A small pinion in the top of a gripper keeps both jaws centred. It turns on a fixed pin, and the cover closes its pocket and supports the pin's upper end.
- Datum: the cover's seat in the body, Z up.
- Bore above the seat: 24 mm. A circlip bears on the cover at Z 4; its inner edge is 18.8 mm across and must stay within reach of pliers.
- The body's top face is at Z 6.5; nothing may stand above it.
- Pinion: top at Z -2, bore 10 mm with a needle bearing, tooth roots 17.5 mm across. It must be kept from rising by more than 0.3 mm.
- Pin: 6 mm, hardened, top at Z 2.3. It brings up to 410 N sideways.
- O-ring 21 x 1.5 against dust; no air pressure.
- 400 a year.

The pin's side load decides the material. It bears on 6 x 3.2 mm of hole, so 410 N gives 21 MPa, and plain free-cutting steel carries that without a bush. The piece is turned from bar.

The rim is 23.96 mm across and 4 mm thick, with a groove for the O-ring. Below it a 14 mm nose reaches down 1.8 mm and stops 0.2 mm above the pinion. It touches only inside the teeth if the pinion rises. Rim, nose and pin hole are cut in one holding, which keeps the pin square to the racks.

The pin hole is blind, so the top stays closed, and it ends 0.4 mm above the pin. A 16 mm boss fills the middle of the circlip up to Z 6.3, just under the body's face, and leaves 1.4 mm all round for the ring.

The model, in build123d:

```python
"""Gear cover. Seats at z = 0; the nose holds the pinion down and carries the top of its pin."""

from build123d import *

DOWEL_SLIP_D = 6.02
GEAR_COVER_D = 24
GEAR_COVER_T = 4
GEAR_BOSS_D, GEAR_BOSS_T, GEAR_NOSE_D, GEAR_NOSE_T, GEAR_PIN_DEPTH = 16, 2.3, 14, 1.8, 4.5
GEAR_GLAND_D, SMALL_GLAND_W = 21.6, 2  # for an O-ring 21 x 1.5
SLIP = 0.04  # off the diameter of a cap, cover or spigot
HANGING = (Align.CENTER, Align.CENTER, Align.MAX)
OUTWARD = {"+X": (1, 0, 0), "-X": (-1, 0, 0), "+Y": (0, 1, 0), "-Y": (0, -1, 0), "+Z": (0, 0, 1), "-Z": (0, 0, -1)}


def spots(side, level, points):
    """Places on the face that looks toward side, at that level; points are in the other two axes, in the order x, y, z."""
    k = "XYZ".index(side[1])
    return [Plane(origin=(*p[:k], level, *p[k:]), z_dir=OUTWARD[side]).location for p in points]


def bore(places, d, depth, lead=0):
    """Flat-bottomed holes, with a chamfer at the mouth."""
    with Locations(*places):
        Cylinder(d / 2, depth, align=HANGING, mode=Mode.SUBTRACT)
        if lead:
            Cone(d / 2, d / 2 + lead, lead, align=HANGING, mode=Mode.SUBTRACT)


def groove(inner, outer, at, width):
    """A groove round the Z axis."""
    with BuildSketch(Plane.XY.offset(at - width / 2)) as ring:
        Circle(outer / 2)
        Circle(inner / 2, mode=Mode.SUBTRACT)
    extrude(ring.sketch, amount=width, mode=Mode.SUBTRACT)


def half_section(points):
    """The section of a turned piece, from (diameter, z) corners."""
    with BuildSketch(Plane.XZ) as section:
        with BuildLine():
            Polyline([(d / 2, z) for d, z in points], close=True)
        make_face()
    return section.sketch


d, top = GEAR_COVER_D - SLIP, GEAR_COVER_T + GEAR_BOSS_T
with BuildPart() as cover:
    revolve(half_section([
        (0, -GEAR_NOSE_T), (GEAR_NOSE_D, -GEAR_NOSE_T), (GEAR_NOSE_D, 0), (d - 0.6, 0), (d, 0.3), (d, GEAR_COVER_T), (GEAR_BOSS_D, GEAR_COVER_T),
        (GEAR_BOSS_D, top - 0.3), (GEAR_BOSS_D - 0.6, top), (0, top)]), Axis.Z)
    groove(GEAR_GLAND_D, GEAR_COVER_D, GEAR_COVER_T / 2, SMALL_GLAND_W)
    bore(spots("-Z", -GEAR_NOSE_T, [(0, 0)]), DOWEL_SLIP_D, GEAR_PIN_DEPTH, 0.3)

result = cover.part
```
